Fixed base for a lidar head of about 50 g that spins at 600 rpm. Datum: head axis, z = 0 on the circuit board below, front toward -y.

- M3 posts under the board: (±19, -37.5), (±19, 14.5).
- Bearing 17 x 26 x 5, underside at z = 2. Its inner ring must be reachable from below.
- Belt motor below: axis (0, -44.5), face z = 5, boss 6.2, M2 screws at x = ±8.5.
- Hood: rim at z = 6.5, skirt 1.4 thick, outer radius 29.5 round the head and 13.5 round the motor; front screws share the front posts, a 2.2 screw enters at (0, 32.5).
- The rotating belt drum, 46.6 to 49 across, comes down to z = 7.
- A rotating light gate spans radius 18 to 22.6, foot at z = 8; its 2 mm slot, at radius 20.3, needs 15 interruptions a turn, the front one distinct.

Indoors; 2,000 yearly.

So many features on one plate call for a moulding, and 2,000 a year justifies the mould. ABS holds its shape and takes tapping screws. The top plate is 1.5 mm thick, with bosses and a ring running down to the board.

The thin bearing wants a light press, which moulding scatter could use up, so its seat is milled afterwards, 0.06 mm tight over 3 mm of depth. A ledge with a 23.4 mm opening carries the outer ring and leaves the inner one open from below. Two bosses level with the bearing's top take washer-head screws that overlap the outer ring.

The rear bolts lie under the drum, so their hexagon heads sink into wells that also stop them turning. Fifteen vanes stand 3.3 mm high and reach 1.8 mm into the light gate. Fourteen are 4.2 mm wide; the front one is 2 mm and marks the turn's zero. The gate sits opposite the laser, so the head then looks straight back, and bearings from the front need 180° added. A lip 0.8 mm wide and 1 mm high centres the hood with 0.15 mm of play.

The model, in CadQuery:

```python
"""Lidar base. Stands on z = 0."""

import math
import cadquery as cq

M3_HOLE = 3.4
TAPPING_PILOT = 1.75
M3_FLATS = 5.5
DRAFT = 1
LIDAR_REACH = 44.5
LIDAR_POST_X = 19
LIDAR_POST_YS = (-37.5, 14.5)
LIDAR_WALL, RING_PRESS = 1.5, 0.06
LIDAR_BASE_H = 6.5
HOOD_R = 29.5
HOOD_NOSE_R = 13.5
HOOD_WAIST_Y = -34
HOOD_SKIRT, HOOD_PILOT, HOOD_PLAY = 1.4, (0.8, 1), 0.15  # the base's lip inside the skirt: width, height
HOOD_EAR_AT, HOOD_EAR_D, BOLT_FLOOR = (0, 32.5), 7, 2
RING_D = 26
RING_W = 5
RING_FLOOR, RING_SEAT = 2, 3
RING_TOP = RING_FLOOR + RING_W
KEEPERS = [(15.2, 0), (-15.2, 0)]
VANES, VANE_R, VANE_T, VANE_H, VANE_W, INDEX_VANE_W = 15, 20.3, 1.1, 3.3, 4.2, 2
SPIN_SCREW_X = 8.5


def rods(d, z, points, draft=DRAFT):
    """Upright round rods from z[0] to z[1], narrowing toward z[1]."""
    length = abs(z[1] - z[0])
    cone = cq.Solid.makeCone(
        d / 2,
        d / 2 - length * math.tan(math.radians(draft)),
        length,
        cq.Vector(0, 0, z[0]),
        cq.Vector(0, 0, 1 if z[1] > z[0] else -1),
    )
    return cq.Workplane("XY").pushPoints(points).eachpoint(lambda loc: cone.moved(loc))


def turned(profile):
    """A solid of revolution about z from corners (r, z)."""
    return cq.Workplane("XZ").polyline(profile).close().revolve(360, (0, 0, 0), (0, 1, 0))


FRONT_POSTS, REAR_POSTS = ([(side * LIDAR_POST_X, y) for side in (1, -1)] for y in LIDAR_POST_YS)


def lidar_outline(z, height, inset=0):
    """Round the head, with a nose over the motor."""
    r, nose = HOOD_R - inset, HOOD_NOSE_R - inset
    waist = (nose, HOOD_WAIST_Y + inset * 0.3)
    touch = math.atan2(waist[1], waist[0]) + math.acos(r / math.hypot(*waist))
    shoulder = (r * math.cos(touch), r * math.sin(touch))
    return (
        cq.Workplane("XY", origin=(0, 0, z))
        .moveTo(nose, -LIDAR_REACH)
        .lineTo(*waist)
        .lineTo(*shoulder)
        .threePointArc((0, r), (-shoulder[0], shoulder[1]))
        .lineTo(-nose, waist[1])
        .lineTo(-nose, -LIDAR_REACH)
        .threePointArc((0, -LIDAR_REACH - nose), (nose, -LIDAR_REACH))
        .close()
        .extrude(height)
        .edges("|Z")
        .filter(lambda e: abs(e.Center().y - waist[1]) < 0.01)
        .fillet(6 + inset)
    )


def lidar_base_pockets():
    # The bearing's seat, and the wells that keep the heads of the rear bolts from turning
    seat = (RING_D - RING_PRESS) / 2
    pockets = turned([
        (0, RING_FLOOR),
        (seat, RING_FLOOR),
        (seat, RING_FLOOR + RING_SEAT),
        (seat + 0.1, LIDAR_BASE_H - 0.4),
        (seat + 0.3, LIDAR_BASE_H),
        (seat + 0.3, RING_TOP),
        (0, RING_TOP),
    ])
    depth = LIDAR_BASE_H - BOLT_FLOOR
    flats = M3_FLATS + 0.16
    corners = 1 / math.cos(math.radians(30))
    well = (
        cq.Workplane("XY", origin=(0, 0, BOLT_FLOOR))
        .polygon(6, flats * corners)
        .workplane(offset=depth)
        .polygon(6, (flats + 2 * depth * math.tan(math.radians(0.6))) * corners)
        .loft(ruled=True)
    )
    for x, y in REAR_POSTS:
        pockets = pockets.union(well.translate((x, y, 0)))
    return pockets


def lidar_vane(width, angle):
    """A piece of a drafted ring, angle degrees round from -y."""
    inner, outer = VANE_R - VANE_T / 2, VANE_R + VANE_T / 2
    top = LIDAR_BASE_H + VANE_H
    draft = VANE_H * math.tan(math.radians(0.6))
    ring = turned([(inner, LIDAR_BASE_H), (outer, LIDAR_BASE_H), (outer - draft, top), (inner + draft, top)])
    blade = (
        cq.Workplane("XZ")
        .workplane(offset=VANE_R - 2 * VANE_T)
        .polyline([
            (-width / 2, LIDAR_BASE_H),
            (width / 2, LIDAR_BASE_H),
            (width / 2 - draft, top),
            (-width / 2 + draft, top),
        ])
        .close()
        .extrude(4 * VANE_T)
    )
    return ring.intersect(blade).rotate((0, 0, 0), (0, 0, 1), angle)


under = LIDAR_BASE_H - LIDAR_WALL
ears = (
    cq.Workplane("XY", origin=(0, 0, under))
    .center(0, LIDAR_POST_YS[0])
    .slot2D(2 * LIDAR_POST_X + 8, 8)
    .extrude(LIDAR_WALL)
)
# The ear of the screw that holds the hood down at the rear
tail_start, tail_end = HOOD_R - HOOD_EAR_D, HOOD_EAR_AT[1] + HOOD_EAR_D / 2
tail = (
    cq.Workplane("XY", origin=(0, 0, under))
    .center(0, (tail_start + tail_end) / 2)
    .slot2D(tail_end - tail_start, HOOD_EAR_D, 90)
    .extrude(LIDAR_WALL)
)
base = lidar_outline(under, LIDAR_WALL).union(ears).union(tail)

# centres the hood
lip = lidar_outline(LIDAR_BASE_H, HOOD_PILOT[1], HOOD_SKIRT + HOOD_PLAY).cut(
    lidar_outline(LIDAR_BASE_H, HOOD_PILOT[1], HOOD_SKIRT + HOOD_PLAY + HOOD_PILOT[0])
)
base = base.union(lip)

base = base.union(lidar_vane(INDEX_VANE_W, 0))
for i in range(1, VANES):
    base = base.union(lidar_vane(VANE_W, i * 360 / VANES))

base = (
    base
    .union(turned([(HOOD_R - 3.6, under), (HOOD_R - 3.45, 0), (HOOD_R - 2.15, 0), (HOOD_R - 2, under)]))
    .union(rods(RING_D + 3.4, (under, 0), [(0, 0)]))
    .union(rods(7.6, (under, 0), FRONT_POSTS))
    .union(rods(9.4, (under, 0), REAR_POSTS))
    .union(rods(4.8, (under, 0), [HOOD_EAR_AT]))
    # bosses of the screws that keep the bearing in
    .union(rods(4.8, (under, 0), KEEPERS))
    .union(rods(4.8, (under, RING_TOP), KEEPERS))
    .cut(lidar_base_pockets())
)

result = (
    base
    .copyWorkplane(cq.Workplane("XY", origin=(0, 0, RING_TOP)))
    .hole(RING_D - 2.6)
    .cut(rods(TAPPING_PILOT + 0.1, (0, RING_TOP), KEEPERS + [HOOD_EAR_AT], 0.6))
    .cut(rods(M3_HOLE + 0.15, (0, LIDAR_BASE_H), FRONT_POSTS + REAR_POSTS, 0.6))
    .pushPoints([(0, -LIDAR_REACH)])
    .hole(6.4)
    .pushPoints([(-SPIN_SCREW_X, -LIDAR_REACH), (SPIN_SCREW_X, -LIDAR_REACH)])
    .hole(2.2)
)
```
